A glass window covers the stereo camera of an outdoor robot. This part holds the glass in its polycarbonate bezel and keeps water out.
- Outline of the bezel, as seen from the front (x from the middle, height above ground, mm): corners (±52, 181), (±66.5, 205), (±55, 217.5), with roundings that begin 8, 5 and 8 from the corner.
- The seat is a flat-bottomed pocket, 3.4 inside that outline and 2.5 deep. Its floor has an opening in front of each lens, 26 × 19 about (±38, 199), with roundings that begin 4 from the corner.
- The glass is 1.5 thick, weighs 13 g and lies 3.7 inside the outline. It must end below the bezel's rim.
- Keep clear: 9 mm round each lens at (±39, 200), and a status light 8 × 1.6 at (0, 205).
- Water jets; bezel and glass warm from 20 to 60 °C in the sun.
- 50,000 a year.

Glass and polycarbonate grow differently. Over 62 mm from the middle and 40 K the difference is about 0.14 mm (56 × 10⁻⁶ × 62 × 40). A rigid glue line would take that as stress. A closed-cell acrylic foam tape, adhesive on both sides, takes it as shear: at 0.5 mm thick it shears by 28 %.

With the glass this makes 2.0 mm in a 2.5 mm pocket, so the glass lies 0.5 mm below the rim.

The tape is one closed ring without a joint, since a joint would be the first place to leak. Its outer edge lies 4 mm inside the bezel's outline, just within the glass, and its inner edge 7.2 mm inside. The band is thus 3.2 mm wide all round and stays clear of both lenses and the status light. At the lower outer corner of each lens's opening it overhangs the edge by up to 0.6 mm, so that 2.6 mm of it bears on the seat there; the ring of contact stays closed. A steel-rule die cuts both edges in one stroke.

The model, in CadQuery:

```python
"""Window tape. It bonds and seals the glass, and gives as the bezel grows in the sun"""

import math
import cadquery as cq

BEZEL = [(52, 181, 8), (66.5, 205, 5), (55, 217.5, 8)]  # as (x, height above ground, length of the rounding); the height is drawn along y, the tape's thickness along z
TAPE_T, TAPE_INSETS = 0.5, (4, 7.2)  # foam tape under the camera's window; its edges, inside the bezel's outline


def both(half):
    """A half plan or a list of places, with its mirror image across x = 0."""
    return [*half, *[(-x, *rest) for x, *rest in reversed(list(half)) if x]]


def ring(corners, inset=0.0):
    """Corners (x, y, radius) of an anticlockwise outline, moved inward by the inset."""
    spots = [cq.Vector(x, y, 0) for x, y, _ in corners]
    ways = [(b - a).normalized() for a, b in zip(spots, spots[1:] + spots[:1])]
    tips, cuts, turns = [], [], []
    for k, corner in enumerate(corners):
        a, b = ways[k - 1], ways[k]
        tips.append(spots[k] + cq.Vector(0, 0, 1).cross(a + b) * (inset / (1 + a.dot(b))))
        cuts.append(max(corner[-1] - inset * a.cross(b).z / (1 + a.dot(b)), 0.5))
        turns.append(a.getAngle(b))
    rounded = []
    for k, tip in enumerate(tips):
        before, after = tips[k - 1], tips[(k + 1) % len(tips)]
        cut = min(cuts[k], 0.48 * (tip - before).Length, 0.48 * (after - tip).Length)
        rounded.append((tip.x, tip.y, round(cut / math.tan(turns[k] / 2), 1)))
    return rounded


def tape_edges():
    """Outer and inner edge as corners (x, y, radius)."""
    return [ring(both(BEZEL), inset) for inset in TAPE_INSETS]


def rounded_polygon(corners):
    points = [(x, y) for x, y, _ in corners]
    outline = cq.Sketch().polygon(points + points[:1])
    for x, y, r in corners:
        outline = outline.vertices(cq.selectors.NearestToPointSelector((x, y, 0))).fillet(r).reset()
    return outline


outside, opening = [rounded_polygon(edge) for edge in tape_edges()]
tape = (
    cq.Workplane("XY")
    .placeSketch(outside)
    .extrude(TAPE_T)
    .cut(cq.Workplane("XY").placeSketch(opening).extrude(TAPE_T))
)

result = tape
```
